Robots for hire walk on carpet, stage boards and smooth hall floors, and their feet need a tread that grips, softens the step and can be renewed when worn. We use 400 a year.

Origin: the ankle's centre seen from above, with y backward. The tread is fixed under a flat metal plate, 102 mm wide, from y -146 to 66. Round the plate runs the lower edge of a plastic shoe, 116 mm wide, from y -158 to 77, which should not touch the floor when the foot lands on its edge. Four screws that hold the shoe have their heads in the plate's underside, at x ±44, y -80 and 34. They must stay within reach of a key after the tread is on.

One foot carries 682 N standing and about 2 kN in a hard stride.

A flat pad does everything asked if one layer of it yields. So I die-cut it from two sheets bonded face to face: below, 4 mm of solid natural rubber, which grips well and wears slowly, and above, 4 mm of closed-cell sponge rubber, which softens the step. It has one thickness and square edges.

The outline lies 1 to 5 mm outside the shoe, most at the corners: 237 mm long and 119 wide. So rubber meets the floor and the kerb before the plastic does. The corners at toe and heel have 42 mm radii, and the sides bow gently, which lets the foot roll over its edge without catching.

I make it 8 mm thick. The plate bears on about 20,000 mm² of it, so a 2 kN stride presses it with only 0.1 MPa.

Solid rubber alone wouldn't soften a flat step. With a modulus of about 3 MPa, 8 mm of it would give 0.1 / 3 x 8 = 0.27 mm if it could spread freely, and plate and floor keep it from spreading. So I choose a sponge that gives a quarter of its thickness at 0.1 MPa, which is 1 mm in a hard stride. The lower 4 mm are solid, for grip and wear, and the pad is renewed before the sponge shows. Where the foot lands on its edge and presses the sponge flat, they still keep the shoe off the floor. The program draws both layers as one body, as they are bonded before they are cut.

The foot hardly wobbles on the sponge. Standing, 682 N press it with 0.034 MPa, and it sinks about 0.34 mm. If the load moves 17 mm sideways, a sixth of the plate's width, one edge sinks 0.7 mm and the other not at all. Over 102 mm that tilts the foot by 0.4 degrees, which the ankle levels out.

Four holes of 9 mm lie under the shoe's screws, so a key reaches them through the rubber. The pad is bonded to the plate's whole underside.

CAD program (OpenSCAD, mm):

```openscad
// Sole.

$fn = 96;

SOLE_T = 8; // two bonded sheets: the lower 4 solid rubber, the upper 4 sponge
SOLE_HOLE = 9;
SOLE_HALF = [[50, -159, 42], [60, -70, 200], [59, 10, 200], [52, 78, 42]];
SHOE_SCREWS = [for (x = [-44, 44], y = [-80, 34]) [x, y]];
ARC_STEPS = 32;
eps = 0.01;

function unit(v) = v / norm(v);

// The points of an arc of radius r that rounds a convex corner, counterclockwise.
function corner_arc(before, here, after, r) =
    let (
        a = unit(before - here),
        b = unit(after - here),
        half = acos(a * b) / 2,
        inward = unit(a + b),
        centre = here + inward * r / sin(half),
        middle = atan2(-inward[1], -inward[0]),
        sweep = 180 - 2 * half
    )
    [for (i = [0 : ARC_STEPS])
        let (t = middle + sweep * (i / ARC_STEPS - 0.5))
        centre + r * [cos(t), sin(t)]];

// A polygon from (x, y, corner radius), counterclockwise.
module outline(corners) {
    n = len(corners);
    points = [for (c = corners) [c[0], c[1]]];
    polygon([
        for (i = [0 : n - 1])
            each corner_arc(points[(i + n - 1) % n], points[i], points[(i + 1) % n], corners[i][2])
    ]);
}

// The corners of one half, and their mirror images.
function symmetric(corners) = [
    each corners,
    for (i = [len(corners) - 1 : -1 : 0])
        [-corners[i][0], corners[i][1], corners[i][2]]
];

module drill(places, d, depth) {
    for (p = places)
        translate([p[0], p[1], -eps])
            cylinder(d = d, h = depth + 2 * eps);
}

difference() {
    linear_extrude(SOLE_T)
        outline(symmetric(SOLE_HALF));
    drill(SHOE_SCREWS, SOLE_HOLE, SOLE_T);
}
```
